- Sealed shell of a sewer camera that swivels without end on a lower block.
- Datum: the point on the swivel axis level with the lens; y back, z up.
- Bearings: bush bore 15 at z −31.5 to −27; bush bore 10 at z −42.5 to −39.5.
- A pressed-on seal track, bore 15, fills z −26.9 to −22.3.
- Between the bushes: a 12 mm bore worm wheel with its top at z −31.6, then a spring and an M12 × 0.5 nut at z −36.3.
- A slip ring needs a 7 mm way up the pivot.
- Camera 34 × 28 × 49, front at y −16. Its mount is held there by M2 screws at x ±32, z 0.
- Beside the camera: a circuit board with plugs and leads, out to x −25, and a desiccant sachet, out to x 23.
- A purge cap, M6 with a bonded seal, closes a hole through the top at x 6.8, y −11.5.
- The face plate meets it at y −22, with M2.5 screws at x ±19.7, z ±17.8 and x ±39, z 0. They stand inside the face seal, so the plate has an O-ring round each.
- Room: radius 50 about the swivel axis; underside above z −23.
- 0.5 bar inside; knocks of 1.5 kN at z 0. 150 a year.

A shell that turns close to its neighbours should be round, so it is a slice of a ball: radius 48.5, 44.6 high. It clears the room by 1.5 mm at every angle.

Shell and pivot are one piece of 6061. Ball, journals and thread are turned in one chucking, so they run true and need no joint or seal between them. Hard anodising protects the outside.

The pivot steps down from 15 to 12 to 10 mm, so seal track, wheel, nut and foot bush pass on in turn. A 1.5 kN knock puts about 3.7 kN on the foot bush. At the 12 mm step that makes 35 N m, or 235 MPa on a tube with a 7 mm bore. This is close to yield, and the weakest place.

The camera's room is 54 × 31, milled from the front. A wider mouth, 6 mm deep, gives a ledge for the camera's mount. An O-ring groove surrounds it.

CAD program (CadQuery, mm):

```python
"""Camera housing."""

import math
import cadquery as cq


def corners_of(x, y):
    return [(x, y), (-x, y), (-x, -y), (x, -y)]


COARSE = {2: 0.4, 2.5: 0.45, 3: 0.5, 4: 0.7, 5: 0.8, 6: 1, 8: 1.25}  # ISO 261 pitches
GROOVE = {0.6: (0.8, 0.45), 1: (1.3, 0.75), 1.5: (2, 1.15)}  # width and depth for each O-ring cord

FLANGE_T = 1
BALL_R = 48.5
HALF_HIGH = 22.3
SEAM = 22
FACE_SCREWS = corners_of(19.7, 17.8)
EDGE_SCREWS = [(39, 0), (-39, 0)]
CAP_AT = (6.8, -11.5)
MOUTH_R, MOUTH_HALF, MOUTH_CORNER, BOSS_R, FACE_RING = 40.2, 19.4, 3, 2.7, 1.45
LEDGE = 16
CAMERA_ROOM, CAMERA_ROOM_R, CAMERA_FLOOR = (54, 31), 6.5, 35
LED_BOARD_SCREWS = [(32, 0), (-32, 0)]
SWIVEL_BUSH = (15, 17, 4.5, 23)
PIVOT_BUSH = (10, 12, 3)
SWIVEL_FLANGE = -30.5
TRACK_GRIP = 0.03
PIVOT_COLLAR, PIVOT_NUT, PIVOT_STEP, PIVOT_END, PIVOT_D, PIVOT_BORE = -26.9, -36.3, -39.3, -42.3, 12, 7

PIVOT_SHOULDER = SWIVEL_FLANGE - FLANGE_T - 0.1


def ball_at(height):
    return math.sqrt(BALL_R ** 2 - height ** 2)


PIVOT_BORE_END, UPPER_JOURNAL, LOWER_JOURNAL = -13, (SWIVEL_BUSH[0] - 0.03) / 2, (PIVOT_BUSH[0] - 0.03) / 2
TRACK_SEAT = (SWIVEL_BUSH[0] + TRACK_GRIP) / 2
CLUTCH_RELIEF = (PIVOT_NUT + 0.2, PIVOT_NUT + 1.1, 5.6)  # from, to, radius

# Pivot outline (r, z), from the bore up to the underside of the ball
PIVOT_PROFILE = [
    (PIVOT_BORE / 2, PIVOT_END + 0.3),
    (PIVOT_BORE / 2 + 0.3, PIVOT_END),
    (LOWER_JOURNAL - 0.3, PIVOT_END),
    (LOWER_JOURNAL, PIVOT_END + 0.3),
    (LOWER_JOURNAL, PIVOT_STEP),
    (PIVOT_D / 2 - 0.45, PIVOT_STEP),
    (PIVOT_D / 2, PIVOT_STEP + 0.45),
    (PIVOT_D / 2, CLUTCH_RELIEF[0]),
    (CLUTCH_RELIEF[2], CLUTCH_RELIEF[0]),
    (CLUTCH_RELIEF[2], CLUTCH_RELIEF[1]),
    (PIVOT_D / 2, CLUTCH_RELIEF[1]),
    (PIVOT_D / 2, PIVOT_SHOULDER),
    (UPPER_JOURNAL - 0.3, PIVOT_SHOULDER),
    (UPPER_JOURNAL, PIVOT_SHOULDER + 0.3),
    (UPPER_JOURNAL, PIVOT_COLLAR),
    (TRACK_SEAT, PIVOT_COLLAR + 0.5),
    (TRACK_SEAT, -HALF_HIGH),
    (ball_at(HALF_HIGH), -HALF_HIGH),
]


def front(level):
    """A workplane that faces the front, at a distance before the ball's centre."""
    return cq.Workplane("XZ").workplane(offset=level)


def mouth(grow=0, bosses=True):
    """The housing's opening, with or without the bosses of the face screws."""
    sketch = (
        cq.Sketch()
        .circle(MOUTH_R + grow)
        .rect(2 * BALL_R, 2 * (MOUTH_HALF + grow), mode="i")
        .reset()
        .vertices(">Y or <Y")
        .fillet(MOUTH_CORNER + grow)
        .reset()
    )
    if bosses:
        screws = FACE_SCREWS + EDGE_SCREWS

        def on_boss(v):
            return any(abs(math.hypot(v.X - x, v.Y - y) - BOSS_R + grow) < 0.001 for x, y in screws)

        sketch = (
            sketch.push(screws)
            .circle(BOSS_R - grow, mode="s")
            .reset()
            .clean()
            .vertices()
            .filter(on_boss)
            .fillet(1.7 + grow)
            .reset()
        )
    return sketch


def face_groove(cord):
    """The groove for the O-ring around the mouth."""
    width, depth = GROOVE[cord]
    floor = SEAM - depth
    outer = front(floor).placeSketch(mouth(FACE_RING + width / 2, bosses=False)).extrude(depth)
    inner = front(floor).placeSketch(mouth(FACE_RING - width / 2, bosses=False)).extrude(depth)
    return outer.cut(inner)


def tapped(d, depth, level, points):
    """Blind threaded holes in a front face, each with its deeper core hole."""
    pitch = COARSE[d]
    core_depth = depth + 1.5 * pitch + 0.1
    threads = front(level).pushPoints(points).circle(d / 2).extrude(-depth)
    cores = front(level).pushPoints(points).circle((d - pitch) / 2).extrude(-core_depth)
    return threads.union(cores)


# Ball and pivot
housing = (
    cq.Workplane("XZ")
    .polyline(PIVOT_PROFILE)
    .threePointArc((BALL_R, 0), (ball_at(HALF_HIGH), HALF_HIGH))
    .lineTo(0, HALF_HIGH)
    .lineTo(0, PIVOT_BORE_END)
    .lineTo(PIVOT_BORE / 2, PIVOT_BORE_END)
    .close()
    .revolve(360, (0, 0, 0), (0, 1, 0))
)

# Flat front at the seam
housing = housing.cut(front(SEAM).rect(2 * BALL_R, 2 * BALL_R).extrude(BALL_R))

# Mouth and camera room
housing = housing.cut(front(LEDGE).placeSketch(mouth()).extrude(SEAM - LEDGE))
camera_room = cq.Sketch().rect(*CAMERA_ROOM).vertices().fillet(CAMERA_ROOM_R).reset()
housing = housing.cut(front(SEAM).placeSketch(camera_room).extrude(-SEAM - CAMERA_FLOOR))

housing = housing.cut(face_groove(1))

# Screw holes
housing = housing.cut(tapped(2.5, 6, SEAM, FACE_SCREWS + EDGE_SCREWS))
housing = housing.cut(tapped(2, 5.2, LEDGE, LED_BOARD_SCREWS))

# Threaded hole for the cap, through to the camera room
cap_hole = (
    cq.Workplane("XY", origin=(*CAP_AT, HALF_HIGH))
    .circle(6 / 2)
    .extrude(-(HALF_HIGH - CAMERA_ROOM[1] / 2))
)
housing = housing.cut(cap_hole)

result = housing
```
